This part joins a bought gas spring to the adjustable nut that supports it, inside the lift arm of a monitor mount.

- Datum: the nut's pivot axis.
- The nut is a greased steel bar, 9.94 mm in diameter and 16 mm long, with a flat over its middle 12 mm. The part swings on the bar's round ends.
- Two rails and a screw pass through the middle of the part; the rails are about 11 mm wide.
- The spring's shoulder stands 22 mm from the datum. Its M6 stud is 7 mm long.
- Steel ears 17.6 mm apart pass on either side. They may shift 0.4 mm, and the part may float 0.4 mm.
- Load: up to about 780 N, always a push: 680 N of gas force with the spring pushed in, and 100 N from its brake.
- Dry rooms; 20,000 a year.

The rails and the ears set the width from inside and outside. A 12 mm gap clears the rails. An outside width of 16 mm leaves 0.8 mm to each ear, which just covers the float and shift together. What remains is two prongs 2 mm thick.

That is enough because the spring only pushes. At the prong's neck, 8 mm high, 390 N on 8 × 1.9 mm, the mean thickness after draft, is 26 MPa in plain compression. Round the pivot the prongs widen to a 14 mm eye with a 10 mm reamed hole.

Towards the spring, the prongs join in a block 12 mm high and 7 mm long, tapped M6 right through, so the whole stud engages.

The shape is small and has draft both ways from its middle plane, so I die cast it in A380. Reaming, facing and tapping follow. It is tumbled and left bare, since it is hidden and greased.

The model, in FreeCAD:

```python
"""Spring fork. Screws onto the gas spring's stud, straddles the rails, swings on the greased nut (the slider) and passes between the steel ears"""

import math

import FreeCAD as App
import Part
from FreeCAD import Vector

SLIDER_D = 10
SLIDER_L = 16
CLEVIS_L, CLEVIS_GAP, CLEVIS_EYE, CLEVIS_NECK, CLEVIS_BOSS = 22, 12, 14, 8, 12
STUD_L = 7

machined = True

end, root = CLEVIS_L if machined else CLEVIS_L + 0.5, CLEVIS_L - STUD_L
draft = CLEVIS_EYE * math.tan(math.radians(1.5))


def prism(points, direction):
    points = [Vector(*p) for p in points]
    return Part.Face(Part.makePolygon(points + points[:1])).extrude(direction)


def drafted(x, y, r, top):
    """Bar that ends at x and reaches y to either side, with end corners of radius r at the parting plane and top at full height"""
    cx, cy = x - r, y - r
    bar = prism([
        (-CLEVIS_L, -y, 0),
        (-CLEVIS_L, y, 0),
        (-CLEVIS_L, cy + top, CLEVIS_EYE),
        (-CLEVIS_L, -cy - top, CLEVIS_EYE),
    ], Vector(cx + CLEVIS_L, 0, 0))
    nose = prism([
        (cx, -cy, 0),
        (x, -cy, 0),
        (cx + top, -cy, CLEVIS_EYE),
        (cx, -cy, CLEVIS_EYE),
    ], Vector(0, 2 * cy, 0))
    corner = Part.makeCone(r, top, CLEVIS_EYE, Vector(cx, cy, 0), Vector(0, 0, 1), 90)
    return bar.multiFuse([nose, corner, corner.mirror(Vector(), Vector(0, 1, 0))]).removeSplitter()


def crosswise(radius):
    """Cylinder on the slider's axis"""
    cylinder = Part.makeCylinder(radius, 2 * SLIDER_L, Vector(0, 0, -SLIDER_L))
    return cylinder.rotated(Vector(), Vector(1, 0, 0), 90)


half = drafted(CLEVIS_L + 0.5, SLIDER_L / 2, 1, 1 - draft).cut(
    drafted(root, CLEVIS_GAP / 2, 1, 1 + draft)
)
fork = half.fuse(half.mirror(Vector(), Vector(0, 0, 1)))

neck = prism([
    (0, -SLIDER_L, -CLEVIS_NECK / 2),
    (root - 3, -SLIDER_L, -CLEVIS_NECK / 2),
    (root + 1, -SLIDER_L, -CLEVIS_BOSS / 2),
    (end, -SLIDER_L, -CLEVIS_BOSS / 2),
    (end, -SLIDER_L, CLEVIS_BOSS / 2),
    (root + 1, -SLIDER_L, CLEVIS_BOSS / 2),
    (root - 3, -SLIDER_L, CLEVIS_NECK / 2),
    (0, -SLIDER_L, CLEVIS_NECK / 2),
], Vector(0, 2 * SLIDER_L, 0))
neck = neck.makeFillet(2, [
    e for e in neck.Edges
    if all(abs(v.X - (root - 3)) < 1e-6 for v in e.Vertexes)
])

profile = neck.fuse(crosswise(CLEVIS_EYE / 2))

clevis = fork.common(profile)
if machined:
    clevis = clevis.cut(crosswise(SLIDER_D / 2))
    clevis = clevis.cut(Part.makeCylinder(3, STUD_L + 1, Vector(end, 0, 0), Vector(-1, 0, 0)))  # M6

result = clevis.removeSplitter()
Part.show(result)
```
